Each corner of a 900 kg mobile robot stands on a bought swivel caster, and this piece joins the caster to the structure above; 240 are needed a year. The caster's top plate is 85 x 115 mm and 6 mm thick, with 9 mm holes for M8 screws at x = ±30, y = ±45 from its centre. It can only be screwed on from below. Above, two corners offer the lower edge of an 8 mm steel wall along x, between 28 and 36 mm from the centre in y, with a cross rib over the centre. The other two offer the edge of a 15 mm steel arm along x, straight over the centre. A caster may press up with 4 kN on an uneven floor.

One flat pad can serve both kinds of corner if its top is plain, so I leave it without any step or locating slot. It is S235, like the steel that it is welded to, and laser-cut.

The outline is 90 x 120 mm, 2.5 mm larger than the caster's plate on every side, so that the plate bears fully. Four M8 threads match its holes. They clear the 8 mm wall by about 5 mm, which keeps the weld off the threads.

I choose 10 mm of thickness for those threads. An M8 x 16 screw passes the 6 mm plate and fills all 10 mm, ending flush with the top. The corners are rounded by 8 mm.

The model, in FreeCAD:

```python
"""Caster pad."""

import FreeCAD as App
import Part
from FreeCAD import Vector

THICK_T = 10
PAD_L = 90
PAD_W = 120
CASTER_HOLES = (60, 90)
SIDES = (-1, 1)  # left, right


def quad(x, y):
    return [(i * x, j * y) for i in SIDES for j in SIDES]


def holes(d, places):
    """Round holes through the pad. A hole of a thread's own diameter is tapped."""
    return [Part.makeCylinder(d / 2, THICK_T + 2, Vector(x, y, -1)) for x, y in places]


pad = Part.makeBox(PAD_L, PAD_W, THICK_T, Vector(-PAD_L / 2, -PAD_W / 2, 0))
corners = [e for e in pad.Edges if e.BoundBox.ZLength > THICK_T / 2]
pad = pad.makeFillet(8, corners)
pad = pad.cut(holes(8, quad(CASTER_HOLES[0] / 2, CASTER_HOLES[1] / 2)))

result = pad
Part.show(result)
```
